- Two of these hold the legs of a belt-driven machine's frame at their spacing: one at the top of the outlet end, one at mid-height of the drive end.
- Datum: the frame's outer end face.
- The legs' flanges are 3 mm thick, flush with that face and 270 mm apart.
- Top position: a tray's rim rests on the tie. At worst, the whole 100 N load of the tray stands at mid-span.
- Drive end: a sheet guard lies flat against the outer face. Inside, the edge of a running belt passes 37 mm from that face.
- Wet, salty surroundings.
- 2,000 a year.

The belt sets the size. A 40 mm angle would reach past the 37 mm line and rub on it. A 25 x 25 x 3 mm angle leaves 12 mm of air, and gives the guard and the tray a flat face each.

It is strong enough. The tray's 100 N at the middle of 270 mm makes 6.75 Nm, and on a section modulus of about 465 mm³ that is 15 MPa.

S235 bar is sawn square to 270 mm, welded between the legs' flanges and painted with the frame. There are no holes or notches, so the same piece fits both places.

The model, in FreeCAD:

```python
"""Cross tie, drawn upside down: in place the face at z = 0 is on top, and y = 0 is the frame's outer end face."""

import FreeCAD as App
import Part
from FreeCAD import Vector

WIDTH = 350
ANGLE = 40
TOP_ANGLE = 25
WALL = 3
END_SPAN = WIDTH - 2 * ANGLE
length = END_SPAN
size = TOP_ANGLE

points = [(0, 0), (size, 0), (size, WALL), (WALL, WALL), (WALL, size), (0, size), (0, 0)]
profile = Part.makePolygon([Vector(-length / 2, y, z) for y, z in points])
result = Part.Face(profile).extrude(Vector(length, 0, 0))

Part.show(result)
```
